Bowls on our feeder drive are held by a steel M12 bolt in the centre, tightened to 50 N m and undone at every changeover. The aluminium plate beneath would not stand that for long, so it needs a durable thread in its centre.

Measured down from the plate's bowl face, the hole has an M16 × 1.5 thread to 20 mm, then a plain 14.5 mm bore to a ledge at 22.5 mm. A 12.5 mm hole continues through the ledge. The part goes in from above, seats on the ledge, and must stay below the bowl face so that the bowl rests on the plate alone.

At 50 N m the bolt pulls upward with about 21 kN, and the whole joint shakes at 100 Hz. One per drive, 600 a year.

I make a plain threaded sleeve: M12 inside, M16 × 1.5 outside. Free-cutting brass C360 turns quickly from bar, and a steel bolt runs in it again and again without seizing.

It is 22 mm long, so its top stays 0.5 mm below the bowl face. The lowest 3.5 mm is a nose, 14 mm across at its end, that passes the plain bore and stands on the ledge. The outer thread stops 19 mm below the face, 1 mm before the plate's thread ends, so the sleeve seats on its nose and never jams in the run-out.

About 18 mm of outer thread carries the pull. Taking half of that cylinder as metal, 21,000 N / (0.5 × π × 16 × 18 mm²) is 46 MPa in shear, easy for the aluminium. Small chamfers at both mouths and at the top start the threads cleanly. The sleeve is bonded in, so the bolt doesn't bring it out.

CAD program (OpenSCAD, mm):

```openscad
// Centre insert. M12 inside, M16 x 1.5 outside; z = 0 is its nose.

$fn = 96;

LEAD_IN = 0.5;
INSERT_OUTER = 16;
INSERT_INNER = 12;
INSERT_MOUTH = 0.3;
INSERT_L = 22;
INSERT_NOSE_D = 14;
INSERT_NOSE_L = 3.5;

bore = INSERT_INNER / 2;
outer = INSERT_OUTER / 2;
nose = INSERT_NOSE_D / 2;
top = INSERT_L;

module insert() {
    rotate_extrude()
        polygon([
            [bore + INSERT_MOUTH, 0],
            [nose, 0],
            [nose, INSERT_NOSE_L - (outer - nose)],
            [outer, INSERT_NOSE_L],
            [outer, top - LEAD_IN],
            [outer - LEAD_IN, top],
            [bore + INSERT_MOUTH, top],
            [bore, top - INSERT_MOUTH],
            [bore, INSERT_MOUTH]
        ]);
}

insert();
```
